In a powered leg joint, this fixed shell ties the output bearing to the link above. Measure from the joint's axis, and outward from the body-side face of its 2.5 mm inner cover. A crossed roller bearing 70 × 86 × 8 starts at 20.5 mm. A gear housing 100 mm across seats at 26.5 with six M3 screws on a 93 mm circle. Inside turns a 76 mm disc with an arm 29.8 mm wide, 7.5 to 17.5 out. The arm hangs down and swings 20° one way and 100° the other, and the shell must stop it there. A guard ring of 106 mm turns with it, up to 17.5. The upper link, 30 mm wide, ends 58 mm above the axis, lies on plane 24, and has four M5 threads, 16 × 18 apart, centred at 75. Two thin leads pass from gear to cover. Three M3 screws hold the cover, 45 mm from the axis. Half of these shells serve a left hip, half a right knee. At the knee a separate block in the slot cuts the 20° to 5°; one M3 screw holds it from the body side, 46.5 mm from the axis. Peak torque is 82 N m. 40 a year, indoors.

The shell needs an accurate bearing seat and a neck in one piece, so it is milled from 7075 from both sides, and the seat is bored. The seat is 86 mm wide and 6 mm deep. The bearing's last 2 mm stand out for the gear housing to clamp. A 7 mm wall round it takes the M3 threads; the leads' opening thins it to 2.5 mm at the neck.

Below lies an 80 mm chamber for the disc. The arm's slot is cut only up to 18 mm, so the ring above it stays closed for 8.5 mm and keeps the bearing round. The slot ends 1° beyond each end of the swing and is the hard stop. At the knee the screwed block stops the arm at 6° instead; without it the knee could bend back 21°.

The neck is 36 mm wide and 8 mm thick under the link. Peak torque bends it to 82 000 / 1728 mm³ = 47 MPa, or about 60 through the screw holes. A recess 2.5 mm deep locates the link, and countersunk screws come from the body side. A groove under the neck passes the guard ring, and a 14 mm wide opening passes the leads.

CAD program (FreeCAD, mm):

```python
"""Joint housing A."""

import math
import FreeCAD as App
import Part
from FreeCAD import Vector

PITCH = {3: 0.5, 4: 0.7, 5: 0.8, 6: 1.0, 8: 1.25, 10: 1.5, 12: 1.75}
CORE = {3: 2.5, 4: 3.3, 5: 4.2, 6: 5.0, 8: 6.8, 10: 8.5, 12: 10.2}
CLEAR = {3: 3.4, 4: 4.5, 5: 5.5, 6: 6.6, 8: 9.0}
HIP_RANGE = (-20, 100)
OVERRUN = 1
LAP_W, LAP_SPAN, LAP_FLOOR, LAP_SCREWS = 30, (58, 92), 24, (16, 18)
LAP_MID = sum(LAP_SPAN) / 2
HOUSING_D, HOUSING_TOP, NECK_W, NECK_FOOT, NECK_FLOOR = 100, 26.5, 36, 16, 18
LID_T = 2.5
CHORD = 34
FLAP_ANGLE = 15
FLAP_END = 57
LID_SCREW_R, LID_SCREW_AT = 45, (142, 25, -40)
SHUTTER_GROOVE_D = 109
CHAMBER_D = 80
WAY_W = 14
WAY_SPAN = (45.5, 53)
OUTPUT_SPAN = (7.5, 20.5)
OUTPUT_W = 29.8
ROLLER_OD = 86
ROLLER_Z = OUTPUT_SPAN[1]
CASE_SCREW_R = 46.5
KNEE_STOP_AT = 35.5
UP = Vector(0, 0, 1)
DOWN = Vector(0, 0, -1)


def polar(radius, angle, z=0):
    a = math.radians(angle)
    return Vector(radius * math.cos(a), radius * math.sin(a), z)


def ring(radius, count, z=0, start=0):
    return [polar(radius, start + 360 * k / count, z) for k in range(count)]


def four(dx, dy, x=0, y=0, z=0):
    return [Vector(x + i * dx / 2, y + j * dy / 2, z) for i in (1, -1) for j in (1, -1)]


def outline(*points):
    return Part.Face(Part.makePolygon(list(points) + [points[0]]))


def drill(body, places, d, depth, way=DOWN):
    for p in places:
        body = body.cut(Part.makeCylinder(d / 2, depth, p, way))
    return body


def tap(body, places, d, depth, way=DOWN):
    """A blind thread, with the tap drill's lead under it."""
    body = drill(body, places, d, depth, way)
    return drill(body, places, CORE[d], depth + 2 * PITCH[d], way)


def countersink(body, places, d, depth, way=DOWN):
    body = drill(body, places, CLEAR[d], depth, way)
    for p in places:
        body = body.cut(Part.makeCone(1.12 * d, 0, 1.12 * d, p, way))  # ISO 10642 head
    return body


def pocket(body, x, y, w, h, radius, floor, top):
    box = Part.makeBox(w, h, top - floor, Vector(x - w / 2, y - h / 2, floor))
    uprights = [e for e in box.Edges if e.BoundBox.ZLength > 1]
    return body.cut(box.makeFillet(radius, uprights))


def housing_outline():
    radius, half = HOUSING_D / 2, NECK_W / 2
    start = polar(radius, 35)
    throat = start.y + (start.x - half) / math.tan(math.radians(35))
    bend = 12
    centre = Vector(half + bend, throat + bend * math.tan(math.radians(35 / 2)), 0)
    right = [
        start,
        centre + polar(bend, 215),
        centre + polar(bend, 215 - 35 / 2),
        Vector(half, centre.y, 0),
        Vector(half, LAP_SPAN[1], 0),
    ]
    left = [Vector(-p.x, p.y, 0) for p in right]
    # the circle starts at +Y, inside the neck
    round_end = Part.makeCircle(radius, Vector(0, 0, 0), UP, 55, 305).rotated(Vector(0, 0, 0), UP, 90)
    return Part.Face(Part.Wire([
        Part.makeLine(right[0], right[1]),
        Part.Arc(right[1], right[2], right[3]).toShape(),
        Part.makeLine(right[3], right[4]),
        Part.makeLine(right[4], left[4]),
        Part.makeLine(left[4], left[3]),
        Part.Arc(left[3], left[2], left[1]).toShape(),
        Part.makeLine(left[1], left[0]),
        round_end,
    ]))


def arm_edge(flexion, side, along):
    """A point on one edge of the output arm at that angle."""
    return App.Rotation(UP, -flexion).multVec(Vector(side * OUTPUT_W / 2, -along, 0))


def arm_sweep(overrun):
    """What the output arm passes over, to so many degrees beyond the hip's range."""
    back, fore = HIP_RANGE[0] - overrun, HIP_RANGE[1] + overrun
    return outline(arm_edge(back, 1, 0), arm_edge(back, 1, 120), Vector(-90, -90, 0), arm_edge(fore, -1, 120), arm_edge(fore, -1, 0))


def flap_height(y):
    return (y - CHORD) * math.tan(math.radians(FLAP_ANGLE))


def lid_screws(hand, z=0):
    return [Vector(hand * polar(LID_SCREW_R, a).x, polar(LID_SCREW_R, a).y, z) for a in LID_SCREW_AT]


def knee_stop_screw(hand, z):
    a = math.radians(KNEE_STOP_AT)
    return Vector(hand * CASE_SCREW_R * math.sin(a), -CASE_SCREW_R * math.cos(a), z)


profile = housing_outline()
upper = profile.translated(Vector(0, 0, NECK_FLOOR)).extrude(Vector(0, 0, HOUSING_TOP - NECK_FLOOR))
drum = Part.makeCylinder(HOUSING_D / 2, NECK_FLOOR - LID_T, Vector(0, 0, LID_T)).rotated(Vector(0, 0, 0), UP, 90)

# the guard ring's groove, with blunt ends
neck = profile.translated(Vector(0, 0, LID_T)).extrude(Vector(0, 0, NECK_FLOOR - LID_T))
neck = neck.cut(Part.makeCylinder(SHUTTER_GROOVE_D / 2, NECK_FLOOR))
neck = neck.cut(Part.makeBox(SHUTTER_GROOVE_D, HOUSING_D - 1, NECK_FLOOR, Vector(-SHUTTER_GROOVE_D / 2, -(HOUSING_D - 1) / 2, 0)))

housing = upper.fuse(drum).fuse(neck)

flap = outline(
    Vector(-HOUSING_D, CHORD, LID_T),
    Vector(-HOUSING_D, LAP_SPAN[1], LID_T),
    Vector(-HOUSING_D, LAP_SPAN[1], NECK_FOOT),
    Vector(-HOUSING_D, FLAP_END, NECK_FOOT),
    Vector(-HOUSING_D, FLAP_END, flap_height(FLAP_END) + LID_T),
)
housing = housing.cut(flap.extrude(Vector(2 * HOUSING_D, 0, 0)))

housing = housing.cut(Part.makeCylinder(CHAMBER_D / 2, ROLLER_Z))
housing = housing.cut(Part.makeCylinder(ROLLER_OD / 2, HOUSING_TOP - ROLLER_Z, Vector(0, 0, ROLLER_Z)))  # H7 seat
housing = housing.cut(Part.makeCone(ROLLER_OD / 2, ROLLER_OD / 2 + 0.4, 0.4, Vector(0, 0, HOUSING_TOP - 0.4)))

# the slot's ends are the hard stops
housing = housing.cut(arm_sweep(OVERRUN).extrude(Vector(0, 0, NECK_FLOOR)))
housing = pocket(housing, 0, sum(WAY_SPAN) / 2, WAY_W, WAY_SPAN[1] - WAY_SPAN[0], 3.2, 0, HOUSING_TOP)
housing = pocket(housing, 0, WAY_SPAN[1] - 16, 40, 30, 8, 0, NECK_FLOOR)  # leads the cable under the cover
housing = pocket(housing, 0, LAP_SPAN[1], LAP_W + 0.1, 2 * (LAP_SPAN[1] - LAP_SPAN[0] + 0.3), 3.2, LAP_FLOOR, HOUSING_TOP)
housing = countersink(housing, four(*LAP_SCREWS, 0, LAP_MID, NECK_FOOT), 5, LAP_FLOOR - NECK_FOOT, UP)
housing = tap(housing, ring(CASE_SCREW_R, 6, HOUSING_TOP), 3, HOUSING_TOP - NECK_FLOOR)
housing = tap(housing, lid_screws(1, LID_T), 3, 7, UP)
housing = drill(housing, [knee_stop_screw(1, NECK_FLOOR)], 3, HOUSING_TOP - NECK_FLOOR, UP)

result = housing.removeSplitter()
Part.show(result)
```
